A worm gearmotor drives a crank that pushes a coupling pin down. The motor has to hang from the steel block that guides the pin.

Datum: the crank's axis, y up.
- Motor: face 72 mm square, with three M5 threads on a 24 mm radius, one of them straight up. Its 14 mm shaft leaves through the middle.
- The crank begins 9 mm from the motor's face and turns freely in front of it.
- Block: its flat side is 100 mm wide, with the underside at y = 45.5. It has two M6 threads at x = ±15, y = 76.5. The motor's face must stand 8 mm outside this side.
- The crank's roller pushes with 800 N, or 1,600 N at the motor's limit, 27.5 mm from the motor's face. Torque is 20 N m, at most 40 N m.
- Indoors, 100 a year.

Block and motor face lie 8 mm apart in parallel planes, so a flat 8 mm plate joins them and leaves 1 mm to the crank. S235 is enough, as the weakest section shows. Across the shaft hole 46 mm of width remain. The roller's force acts 23.5 mm from the plate's middle: 1,600 N gives 38 N m, or 77 MPa.

The plate is laser-cut, 68 mm wide and 127.5 mm high with R8 corners. It reaches 48 mm up the block's side, so that it bears on a broad face and not just round the screws. A 22 mm hole clears the shaft.

The three M5 screws are countersunk, because the crank sweeps past 1 mm away. The two M6 holes are plain; those screws sit above the crank's axis, and their heads lie on the motor's side.

The part in CadQuery (millimetres):

```python
"""Motor plate. The origin lies on the crank's axis."""

import cadquery as cq

DECK_Z = 285
HATCH_T = 3
DECK_T = 8
FRAME_TOP = DECK_Z - HATCH_T - DECK_T
THROW = 25
FOLLOWER_D = 19
BLOCK_H = 62
BLOCK_Z = FRAME_TOP - BLOCK_H
FOOT_Z = 170
FOOT_T = 12
CRANK_Z = FOOT_Z + FOOT_T + FOLLOWER_D / 2 - THROW
MOTOR_PLATE_T = 8
BLOCK_SCREWS = [(-15, 31), (15, 31)]
WORM_BOLTS = 24
CLEAR = {3: 3.4, 4: 4.5, 5: 5.5, 6: 6.6, 8: 9, 10: 11, 12: 13, 16: 17.5}


def countersunk(wp, d):
    """For an ISO 10642 head."""
    return wp.cskHole(CLEAR[d], 2 * 1.12 * d, 90)


rise = BLOCK_Z - CRANK_Z
plate = (
    cq.Workplane("XY")
    .box(68, rise + BLOCK_H + 20, MOTOR_PLATE_T, centered=(True, False, False))
    .translate((0, -34, 0))
    .edges("|Z")
    .fillet(8)
    .faces(">Z")
    .workplane(origin=(0, 0, 0))
    .hole(22)
)
plate = countersunk(
    plate.faces(">Z").workplane(origin=(0, 0, 0)).polarArray(WORM_BOLTS, 90, 360, 3), 5
)
plate = (
    plate.faces(">Z")
    .workplane(origin=(0, 0, 0))
    .pushPoints([(x, rise + y) for x, y in BLOCK_SCREWS])
    .hole(CLEAR[6])
)

result = plate
```
